We need the top cover of a thermal cycler's removable sample unit, keeping spills off the electronics below. Datum: steel base plate's top face z 0, lid hinge axis y 0 (rearward positive), middle x 0.

- Plate holes for fixing: x ±103, y -137 and -32.
- Sample trough: rim at z 32 with 3 mm foam along the sides and rear, to be squeezed by a third. The front wall, at y -129.3 but at y -136.3 within x ±38.8, has no foam, so that the lid's latch can pass. The trough's mouth is 133 mm wide from y -127 to -15, 145 mm from y -86 to -42, plus a 32 mm wide bay to y -5.
- Lid strike: 104 mm long, y -141.5 to -127, top at z 39.5, open to the rear.
- Hinges: axis at z 52.5, parts within x 43 to 73 on both sides. A lid cable passes between them.
- Open lid: rests on the cover at y 22, z 54.5, with 290 N if someone forces it.
- Housing: opening 234 mm wide, from y -155, top surface at z 36.5; a foam strip on its front edge presses on the cover's front at z 29 to 33. Locking bar from y 76; its arms pass under the cover's rear edge, up to z 16.
- Plug: 80.2 mm wide, passes under the cover's front edge, up to z 15.1.
- Circuit board: 3.5 mm above the plate, ends at y -7 except for two tongues at x ±20 to ±38, which reach y 23.

Ethanol-wiped; V-0 flame rating; 3,000 a year.

Three kinds of opening pierce this cover, and each needs its own way of stopping liquid. At the trough the deck's underside lies at z 34, so the 3 mm foam is pressed to 2 mm. Along the front, which has no foam, the deck's edge beside the strike's hood reaches 1.8 mm over the trough and drips into it. The hood's own edge ends 0.5 mm short of the strike's rear face, so it drips onto the strike. From there liquid can run forward along the strike's sloping underside to y -133. At x ±42 to ±52 that is 1 mm outside the trough's wall, and it falls close beside the circuit board's edge. Each hinge slot has a kerb in front, 5 mm above the deck. The cable slot sits in the raised rear part with its sill 10 mm above the deck.

Kerbs and sill stop only liquid on the deck. Both kinds of slot are also open through the roof of the raised part, and the cover doesn't keep out a spill there: it falls onto the steel plate, as little as 1 mm behind the circuit board's edge. The slots must stay open for the hinges and the cable, so the board's designer is asked for a polyurethane lacquer, 0.05 mm thick, on both faces; it withstands ethanol. Lacquer can't cover the contacts of the lid cable's plug, which stands on one of the board's tongues. No slot lies above the tongues, but splashes from the plate can reach the plug, so the same designer is asked to have its contacts packed with silicone grease.

A hood covers the strike, 0.2 mm above it and open toward the lid.

The forced lid would bend a plain roof. Two cross-shaped props at x ±66, y 22 stand on the steel plate directly beneath it. Each takes about 145 N on 32 mm², or 4.6 MPa.

The shape suits injection moulding in PC-ABS V0, with 2.5 mm walls. Every opening runs out upward or downward, so the mould needs no slides. Four bosses rest on the plate and take long screws from below, leaving no screw heads in the wiped surface. Their first 19 mm is a clearance bore; the thread forms above it.

The part in CadQuery (millimetres):

```python
"""Module cover. The brief's datum lies at y 127, z 150.5 here."""

from math import copysign, radians, tan
import cadquery as cq

SIDES, FAR = (1, -1), 320


def pairs(x, *ys):
    """Places on both sides of the middle plane."""
    return [(s * x, y) for y in ys for s in SIDES]


def slope(degrees):
    return tan(radians(degrees))


SKIN = 2.5
DECK = 187
BAY_HALF = 116.5
BAY_FRONT = -28
BOARD_Z = 154
PLUG_WAYS = 15
PLUG_PITCH = 5.08
PLUG_W = PLUG_WAYS * PLUG_PITCH + 4
AXIS_Y = 63
SINK_TOP = 148
PLATE_T = 2.5
TROUGH = [(38.5, -72), (38.5, -65), (66.5, -65), (66.5, -22), (72.5, -22), (72.5, 22), (66.5, 22), (66.5, 49), (16, 49), (16, 59)]
OPENING = [(66.5, -63), *TROUGH[3:]]
PLATE_TOP = SINK_TOP + PLATE_T
COVER_SCREWS = pairs(103, -10, 95)
HUMP_Z = 205
HINGE = (127, 203)
POST_X = 54


def pad(size, z0, z1, at=(0, 0), r=0, draft=0):
    """A rectangle with corner radius r, from z0 to z1, narrowing by its draft."""
    def ring(less):
        sketch = cq.Sketch().rect(size[0] - 2 * less, size[1] - 2 * less)
        return sketch.vertices().fillet(max(r - less, 0.3)).reset() if r else sketch

    end = ring(abs(z1 - z0) * slope(draft)).moved(cq.Location(cq.Vector(0, 0, z1 - z0)))
    return cq.Workplane("XY", origin=(at[0], at[1], z0)).placeSketch(ring(0), end).loft(ruled=True)


def pins(d, z0, z1, places, draft):
    high = z1 - z0
    pin = cq.Solid.makeCone(d / 2, d / 2 - high * slope(draft), high)
    return cq.Workplane("XY", origin=(0, 0, z0)).pushPoints(places).eachpoint(lambda loc: pin.moved(loc))


def bosses(body, screw, mouth, places, wall):
    """Cored bosses for thread-forming screws, hanging from the roof of a shell."""
    return (
        body
        .union(pins(2 * screw, mouth, DECK - wall / 2, places, -0.8))
        .cut(pins(0.83 * screw, mouth, DECK - (wall - 0.3), places, 0.6))
    )


def trough(grow, half=TROUGH):
    return [(s * (x + grow), y + copysign(grow, y)) for s in SIDES for x, y in half[::s]]


def cover_form(inset=0):
    i, half, deck, top = inset, BAY_HALF - 0.7 - inset, DECK - inset, HUMP_Z - inset
    form = (
        cq.Workplane("YZ")
        .polyline([(BAY_FRONT + 0.3 + i, 140), (201 - i, 140), (200.3 - i, 182 - i / 4), (190 - 0.7 * i, top),
                   (128 + i / 2, top), (107 + i / 2, deck), (BAY_FRONT + 0.8 + i, deck)])
        .close()
        .extrude(FAR, both=True)
    )
    for y, z, r in ((190 - 0.7 * i, top, 5 - i), (128 + i / 2, top, 8 - i), (107 + i / 2, deck, 8 + i)):
        form = form.edges(cq.selectors.NearestToPointSelector((0, y, z))).fillet(r)
    form = form.intersect(
        cq.Workplane("XZ")
        .polyline([(-half, 140), (half, 140), (half - 0.5, DECK + 0.5 - i / 4), (106.5 - 0.6 * i, top + 1),
                   (0.6 * i - 106.5, top + 1), (0.5 - half, DECK + 0.5 - i / 4)])
        .close()
        .extrude(FAR, both=True)
    )
    if not inset:
        form = form.faces(">Z").edges("|Y").fillet(3)
    form = form.cut(pad((150 + 2 * i, 40 + 2 * i), deck, 215, (0, 104), 2 + i, -5))  # pocket for the lid
    hood = (
        cq.Workplane("XY", origin=(0, -13, deck - 1))
        .polyline([(-62 + i, -13 + i), (62 - i, -13 + i), (62 - i, 13.2), (-62 + i, 13.2)])
        .close()
        .workplane(offset=6.7)
        .polyline([(-56 + i, -4 + i), (56 - i, -4 + i), (56 - i, 13), (-56 + i, 13)])
        .close()
        .loft(ruled=True)
    )
    return form.union(hood)  # hood over the strike


def cover_notches():
    return (
        cq.Workplane("XY", origin=(0, 0, 100))
        .rect(FAR, 2 * FAR)
        .extrude(PLATE_TOP + 0.3 - 100)
        .union(pad((PLUG_W + 4, 12), BOARD_Z + 13, 140, (0, BAY_FRONT), draft=-2))
        .union(pad((FAR, 40), 167, 140, (0, 212), draft=-2))
    )


def cable_slot():
    """Its sill is 10 above the deck."""
    return pad((30, 18), DECK + 10, 210, (0, HINGE[0] + 4), 2, -1)


opening = (
    cq.Workplane("XY", origin=(0, AXIS_Y, 180))
    .polyline(trough(0.5, OPENING))
    .close()
    .extrude(20)
    .edges("|Z")
    .fillet(2)
)

cover = cover_form().cut(cover_form(SKIN)).cut(cover_notches()).cut(opening)
for x, y in pairs(POST_X + 4, HINGE[0]):  # hinge slots, behind kerbs that keep spills on the deck
    cover = cover.union(pad((35.6, 6), DECK - 1, DECK + 5, (x, y - 4.8), draft=1))
    cover = cover.cut(pad((32, 20), 180, 210, (x, y + 4), 1, -0.55))
cover = cover.cut(cable_slot())
for place in pairs(66, 149):  # props under the open lid's stop
    for size in ((12, 1.4), (1.4, 12)):
        cover = cover.union(pad(size, PLATE_TOP, HUMP_Z - 2, place, draft=-0.55))
cover = bosses(cover, 4.2, PLATE_TOP, COVER_SCREWS, SKIN)
cover = cover.cut(pins(5.2, PLATE_TOP, PLATE_TOP + 19, COVER_SCREWS, 1))
cover = cover.cut(pins(3.65, PLATE_TOP + 19, PLATE_TOP + 32, COVER_SCREWS, 0.6))

result = cover
```
